We need an upright that guides and preloads the suspension spring of a robot's drive wheel. Heights are from the top of the 4 mm floor plate it stands on; an M6 x 16 screw comes up through that plate. The spring is 40 mm outside and 32.8 inside, 153 long when free. It stands 44 mm up, in a 3 mm deep pocket in a moving 8 mm seat with a 17 mm hole. A 6 mm thick cap with a 12.5 mm bore sits on the spring, and an M12 locknut above it compresses the spring to 85 mm. The nut must start with the spring free.

The seat's underside is normally 39 mm up and moves 20 mm each way. It swings on an arm, so at the top of its travel the hole has shifted 1.5 mm sideways and tipped 4 degrees. At its lowest the seat must land on a rubber ring, 24 mm across, 12.2 bore and 8 thick, which your part carries. Worst pull on the upright is 850 N. Indoors, dry. Two per robot, 400 a year.

The nut has to start on a free spring, so the height follows: 44 + 153 + 6 = 203 mm to the top of the cap, plus 13 mm of end for the nut, gives 216 mm. The shank is 12 mm for the M12 nut, and it passes the seat's 17 mm hole with 2.5 mm all round at the normal height. At the top of the travel the shift takes 1.5 mm of that on one side and the tilt 0.1 mm at the hole's upper rim, which lies at the bottom of the pocket. That leaves 0.9 mm: it clears, but the shank can't be much thicker.

The foot is 11 mm high, because the rubber ring's top must be at 39 - 20 = 19 mm and the ring is 8 thick. At 26 mm diameter it backs the 24 mm ring, but for a sliver up to 1 mm wide at each flat. Two flats, 22 mm apart, let a spanner hold the rod while screw or locknut is turned.

From below it is tapped M6, 14 mm deep; the screw reaches 12 mm in. The pull of 850 N puts 850/20 = 42 MPa in that screw and about 10 MPa in the shank, so plain C45 is ample. It is turned in one piece from bar and zinc-plated, with a 1.2 mm chamfer to start the nut.

The part in FreeCAD (millimetres):

```python
"""Guide rod. Stands on the floor plate, whose top is the part's z = 0; the locknut on its M12 end sets the spring.

FLOOR_Z, AXLE_Z and SPRING_Z count from the ground under the robot.
"""

import FreeCAD as App
import Part
from FreeCAD import Vector

PITCH = {3: 0.5, 4: 0.7, 5: 0.8, 6: 1, 8: 1.25, 12: 1.75}

FLOOR_Z = 32
WHEEL_D = 150
AXLE_Z = WHEEL_D / 2
SEAT_T = 8
SEAT_POCKET = (41, 3)
SPRING_FREE = 153
SPRING_Z = AXLE_Z + SEAT_T / 2 - SEAT_POCKET[1]
RING_D, RING_T, SEAT_TRAVEL = 24, 8, 20  # 12 mm each way at the wheel
ROD_D, ROD_SPARE, ROD_FLATS, ROD_TAP = 12, 13, 22, 14
ROD_FOOT = AXLE_Z - SEAT_T / 2 - SEAT_TRAVEL - RING_T - FLOOR_Z
CAP_T = 6
ROD_L = SPRING_Z + SPRING_FREE + CAP_T + ROD_SPARE - FLOOR_Z  # the locknut goes on and comes off with the spring free


def tapped(part, d, depth):
    """Blind thread up from z = 0, with the tap drill's run-out and point beyond it."""
    core, deep = d - PITCH[d], depth + 3 * PITCH[d]
    thread = Part.makeCylinder(d / 2, depth)
    drill = Part.makeCylinder(core / 2, deep)
    point = Part.makeCone(core / 2, 0, 0.18 * core, Vector(0, 0, deep))
    return part.cut(thread.multiFuse([drill, point]).removeSplitter())


foot = Part.makeCylinder(RING_D / 2 + 1, ROD_FOOT)
foot = foot.common(Part.makeBox(ROD_FLATS, 2 * RING_D, ROD_FOOT, Vector(-ROD_FLATS / 2, -RING_D, 0)))  # spanner flats

rod = Part.makeCylinder(ROD_D / 2, ROD_L - ROD_FOOT, Vector(0, 0, ROD_FOOT))
rod = rod.makeChamfer(1.2, [e for e in rod.Edges if abs(e.CenterOfMass.z - ROD_L) < 0.01])

part = foot.fuse(rod).removeSplitter()
part = tapped(part, 6, ROD_TAP)

result = part.removeSplitter()
Part.show(result)
```
